When a loaded guitar case is snatched up, its handle pulls 350 N straight out of a plastic wall only 2.3 mm thick, and this hidden part spreads that pull over the wall's inner face. Four 4 mm rivets come through the wall 17 mm below the parting line, 39 and 77 mm to either side of the handle's middle. The inner face is flat from the rim's lower edge, 10.5 mm down, to 50 mm down, the nearest latch washer begins 144 mm from the handle's middle, and foam lining is glued behind; one per case, 20,000 a year, in damp air.

Separate washers would load the wall at four small spots. One strip across all four rivets makes them work together and carries the pull out to fresh wall on both sides.

I make it 240 x 30 x 1.5 mm. That reaches 43 mm beyond the outer rivets and stops 24 mm short of the latch washer. It starts 11 mm down, just clear of the rim, so the rivets sit 6 mm from its upper edge: one and a half rivet diameters, enough against tearing out.

The strip is never seen, so galvanised DX51D serves, with no plating afterwards. It is flat, with four 4.2 mm holes and 4 mm corner radii, and a compound die pierces and blanks it in one stroke.

I estimate about 40 MPa in it at 350 N, and about twice that if the foam's glue lets go. A pull test must confirm this.

The part in CadQuery (millimetres):

```python
"""Handle backing. The origin is midway along the rivets' line, 17 mm below the parting line; Y points to the rim and Z out of the case, so the face at Z = 1.5 lies on the wall."""

import cadquery as cq

HOLE_D = 4.2
HANDLE_PITCH = 116
MOUNT_PITCH = 38
MOUNT_DEEP = 17
BACKING_L, BACKING_W, BACKING_T, BACKING_R, BACKING_TOP = 240, 30, 1.5, 4, 11  # a strip inside the wall takes all four of the mounts' rivets


def pair(x, pitch):
    return [x + s * pitch / 2 for s in (-1, 1)]


backing = (
    cq.Workplane("XY")
    .center(0, MOUNT_DEEP - BACKING_TOP - BACKING_W / 2)
    .rect(BACKING_L, BACKING_W)
    .extrude(BACKING_T)
    .edges("|Z")
    .fillet(BACKING_R)
)
rivets = (
    cq.Workplane("XY")
    .pushPoints([(x, 0) for m in pair(0, HANDLE_PITCH) for x in pair(m, MOUNT_PITCH)])
    .circle(HOLE_D / 2)
    .extrude(BACKING_T)
)

result = backing.cut(rivets)
```
